Four upright rods carry a sliding carriage under a router table, and this is one of them, so 12,000 are needed a year. A linear ball bush for an 8 mm shaft runs on it, with a felt wiper at each end of the bush. The rod stands in 8.02 mm sockets, 1.5 mm deep in the plate above and 4.5 mm deep in the ring below. An M5 screw comes through each socket's floor and reaches up to 8.8 mm into the rod. The carriage is 31.6 mm high, stops 7 mm below the plate, and needs at least 50 mm of travel down to the ring. In a snatch one bush may press sideways with an estimated 550 N. Fine wood dust is always present.

Balls run directly on the rod, so it needs a hard, ground surface, yet both ends must be tapped. Linear shafting gives both: an h6 ground skin of 60 HRC under hard chrome, on a soft core. It is sawn to length, then faced, drilled and tapped.

The least length is 1.5 + 7 + 31.6 + 50 + 4.5 = 94.6 mm. At 100 mm the travel becomes 55.4 mm. The four rods of a set must match in length, or the ring below sits crooked.

The M5 thread is 10 mm deep in a hole drilled 12.5 mm, so the screw cannot bottom and the tap has room. Chamfers of 0.3 mm lead the rod into its sockets and through the felts.

A 550 N snatch at mid-span gives 550 × 94/4 ÷ 50 = 260 MPa, which the hard skin carries, though the balls may mark it.

The model, in CadQuery:

```python
"""Guide rod."""

import cadquery as cq

BREAK = 0.3  # chamfer round both ends
M5 = 5
M5_PITCH = 0.8
ROD_D, ROD_L = 8, 100
ROD_THREAD, ROD_DRILLED = 10, 12.5  # M5 in each end

rod = (
    cq.Workplane("XY")
    .circle(ROD_D / 2)
    .extrude(ROD_L)
    .edges("%CIRCLE")
    .chamfer(BREAK)
    .faces(">Z")
    .workplane()
    .cboreHole(M5 - M5_PITCH, M5, ROD_THREAD, ROD_DRILLED)
    .faces("<Z")
    .workplane()
    .cboreHole(M5 - M5_PITCH, M5, ROD_THREAD, ROD_DRILLED)
)

result = rod
```
